This piece ties together the two side plates of a toy shooter's stock and also stops its pump. The plates' inner faces are 12.95 mm apart. From the connector's centre, each plate offers two holes, 6.35 mm above and 6.35 mm below: 4.2 mm wide through 6.1 mm, with seats 5.0 mm wide and 1.0 mm deep at both faces. A pair of links, 12.4 mm wide, hangs in the channel from a pivot 31.75 mm along the stock at the centre's height. The connector must stop them about 55 degrees from plumb, against 70 N at its lower end, square to the links. Children push it in and pull it out by hand, and like spare holes on the 12.7 mm grid. We need 300,000 a year.

The links are stopped by a plain block that fills the channel: 12.45 mm across, 25.1 mm high and 6.1 mm thick. Its lower edge is 12.55 mm below the centre, and there the links meet it at 55 degrees.

Two snap legs at each end hold it. The stop force slopes: 40 N of it acts along the stock and 57 N upward. The lower pair takes 40 × (12.55 + 6.35) / 12.7 = 60 N of the first. The second acts at the block's face, 3.05 mm from the legs' axes, which takes 57 × 3.05 / 12.7 = 14 N off that pair and leaves 46 N. All four legs share the second, so a lower leg sees about 27 N. Each leg is split so that it can spring, but stays solid for 0.6 mm past the joint, where its collar is 4.8 mm wide. That gives 1.5 MPa in shear.

Acetal suits legs that are sprung again and again. The body is cored from one face, with 1.5 mm walls and a 1.7 mm floor, and three bosses carry grid holes. The mould parts through the legs' axes, so legs and beads come out without slides.

CAD program (CadQuery, mm):

```python
"""Stock connector. The origin is its centre; x runs across the channel, y up and down, and z along the stock."""

from math import radians, tan
import cadquery as cq

PITCH = 12.7
LAYER = PITCH / 2
GAP = 0.25  # play between two layers
THICK = LAYER - GAP
EDGE = 6.2  # from a hole to the rim
HOLE_D = 4.2
SEAT_D, SEAT_H = 5.0, 1.0  # takes a pin's bead or collar
BOSS_D = 7.1
RIB = 1.0
WEB = 1.7
WALL = 1.5
DRAFT = 1.0
SHANK_D = 4.0  # runs free in a hole
PAD_D = 4.26  # of a tight leg: its halves spring against the hole's wall
COLLAR_D = 4.8  # free in its seat, so that only the sprung pads locate a leg and the pitch of two mouldings may differ
BEAD_D = 4.8
LEAD_IN, LEAD_OUT = 35, 58  # a bead's ramps, in degrees from the axis
SLIT = 0.9
SLOT = 2.0  # lets the two halves of a leg spring
SOLID = 0.6  # a leg is whole this far to each side of a plane of shear


def cone(diameter, start, end):
    """A boss of that diameter at height end, on a wider foot at height start."""
    height = abs(end - start)
    foot = diameter / 2 + height * tan(radians(DRAFT))
    return cq.Workplane(
        obj=cq.Solid.makeCone(
            foot, diameter / 2, height, cq.Vector(0, 0, start), cq.Vector(0, 0, end - start)
        )
    )


def pin_hole(seats=(-1, 1)):
    """The room of a hole through one layer, centred on z = 0, with a seat at each face."""
    room = cq.Workplane("XY").circle(HOLE_D / 2).extrude((LAYER + 1) / 2, both=True)
    for side in seats:
        seat = (
            cq.Workplane("XY", origin=(0, 0, side * THICK / 2))
            .circle(SEAT_D / 2)
            .extrude(SEAT_H, both=True)
        )
        room = room.union(seat)
    return room


COLLAR = GAP / 2 + SEAT_H  # from the boundary between two layers to the floor of a seat
BARB = (BEAD_D - HOLE_D) / 2


def turned(profile):
    """A solid of revolution about x, from its radii along x."""
    return (
        cq.Workplane("XY")
        .polyline([(profile[0][0], 0), (profile[-1][0], 0), *profile[::-1]])
        .close()
        .revolve(360, (0, 0, 0), (1, 0, 0))
    )


def bead(catch, tip):
    """Two halves, each as round as the shank, so that they pass the hole freely when sprung together; the open bead is a little oval."""
    radius, rise = SHANK_D / 2, 1 / tan(radians(LEAD_OUT))
    crest, nose = catch + BARB * rise, tip - 1.5 * BARB / tan(radians(LEAD_IN))
    half = turned([(crest - 2 * BARB * rise, radius - 2 * BARB), (crest, radius), (nose, radius), (tip, radius - 1.5 * BARB)])
    offset = (BEAD_D - SHANK_D) / 2
    return half.translate((0, -offset, 0)).union(half.translate((0, offset, 0)))


def pad(start, end):
    """A length of the leg that presses on the hole's wall, with a ramp before and behind."""
    low = PAD_D / 2 - BARB
    return turned([(start - SOLID, low), (start, PAD_D / 2), (end, PAD_D / 2), (end + SOLID, low)])


def leg():
    """A tight leg along x from the boundary between two layers. It is split, and its bead catches in the next layer's far seat."""
    collar, catch, tip = COLLAR_D / 2, LAYER - COLLAR, LAYER - GAP / 2
    slot = (
        cq.Workplane("XY")
        .center(LAYER / 2, 0)
        .slot2D(LAYER - 2 * SOLID, SLOT)
        .extrude(BEAD_D, both=True)
    )
    slit = cq.Workplane("XY").center(LAYER, 0).rect(LAYER, SLIT).extrude(BEAD_D, both=True)
    return (
        turned([(-GAP, collar), (COLLAR, collar), (COLLAR, SHANK_D / 2), (catch, SHANK_D / 2)])
        .union(bead(catch, tip))
        .union(pad(COLLAR, catch))
        .cut(slot.union(slit))
    )


def tray(length, width, holes):
    """A connector's body, centred on the origin: smooth on top, cored from below, drafted from its middle."""
    outline = cq.Sketch().rect(length, width).vertices().fillet(RIB / 2)
    pocket = cq.Sketch().rect(length - 2 * WALL, width - 2 * WALL).vertices().fillet(RIB / 2)
    floor = THICK / 2 - WEB
    core = (
        cq.Workplane("XY", origin=(0, 0, -THICK / 2))
        .placeSketch(pocket)
        .extrude(THICK - WEB, taper=DRAFT)
    )
    body = (
        cq.Workplane("XY")
        .placeSketch(outline)
        .extrude(THICK / 2, taper=DRAFT)
        .mirror("XY", union=True)
        .cut(core)
    )
    for x, y in holes:
        body = body.union(cone(BOSS_D, floor, -THICK / 2).translate((x, y, 0)))
    for x, y in holes:
        body = body.cut(pin_hole().translate((x, y, 0)))
    return body


connector = tray(PITCH - GAP, PITCH + 2 * EDGE, [(0, y) for y in (-LAYER, 0, LAYER)])

# two legs a pitch apart leave each end
for end in (0, 180):
    for y in (-LAYER, LAYER):
        connector = connector.union(
            leg().translate((PITCH / 2, y, 0)).rotate((0, 0, 0), (0, 0, 1), end)
        )

result = connector
```
